Behind this cover turns the drive wheel of a driverless vehicle that people walk beside, so it must stay shut without a tool and yet let a technician reach the wheel. The opening in the 3 mm body side is 383 mm wide, has 6.5 mm corners and its top edge 182.5 mm above the wheel's axis, and is open at the bottom; a frame behind it, flush with the side's inner face, has M4 nuts 180 mm to each side of the axis, at 11 and 165 mm above it. The floor lies 75 mm below the axis, and no more than 50 mm may stay open above it; 300 are needed a year.

A flat cover in a flat opening needs no forming, so the hatch is a plain plate of aluminium 5052-H32, laser-cut. At 3 mm it is as thick as the body side and lies flush with it, with nothing for a sleeve to catch on.

It measures 380 × 212 mm, which leaves a 1.5 mm gap to the opening at the top and both ends. Its lower edge hangs 31 mm below the wheel's axis, 44 mm above the floor, and so meets the 50 mm limit. The 5 mm corners follow the opening's.

Four M4 countersunk screws hold it. They take a key, which is what makes the hatch a guard, and their heads stay within the sheet: the 90° sink is 9 mm wide and 2 mm deep.

CAD program (FreeCAD, mm):

```python
"""Hatch. x runs along the vehicle from the wheel's axis, y is the height above the floor (the axis lies at y = 75), and the inner face lies on z = 0."""

import FreeCAD as App
import Part
from FreeCAD import Vector

HATCH_Y = 190
HATCH_FOOT = 44
HATCH_TOP = 256
HATCH_R = 5
HATCH_T = 3
HATCH_SCREW_Y, HATCH_SCREW_Z, HATCH_HOLE = 180, (86, 240), 5  # it guards the wheel, so it takes a key to open
ENDS = (-1, 1)  # front, rear


def hatch_outline(grow=0):
    """Seen from the side, as (x, y)."""
    core = Part.makePlane(
        2 * (HATCH_Y - HATCH_R),
        HATCH_TOP - HATCH_FOOT - 2 * HATCH_R,
        Vector(-HATCH_Y + HATCH_R, HATCH_FOOT + HATCH_R, 0),
    )
    return core.makeOffset2D(HATCH_R + grow)


HATCH_SCREWS = [(e * HATCH_SCREW_Y, z) for z in HATCH_SCREW_Z for e in ENDS]

hatch = hatch_outline().extrude(Vector(0, 0, HATCH_T))
for y, z in HATCH_SCREWS:
    hole = Part.makeCylinder(HATCH_HOLE / 2, HATCH_T + 2, Vector(y, z, -1))
    sink_depth = 4.5 - HATCH_HOLE / 2
    sink = Part.makeCone(HATCH_HOLE / 2, 4.5, sink_depth, Vector(y, z, HATCH_T - sink_depth))
    hatch = hatch.cut(hole).cut(sink)

result = hatch.removeSplitter()
Part.show(result)
```
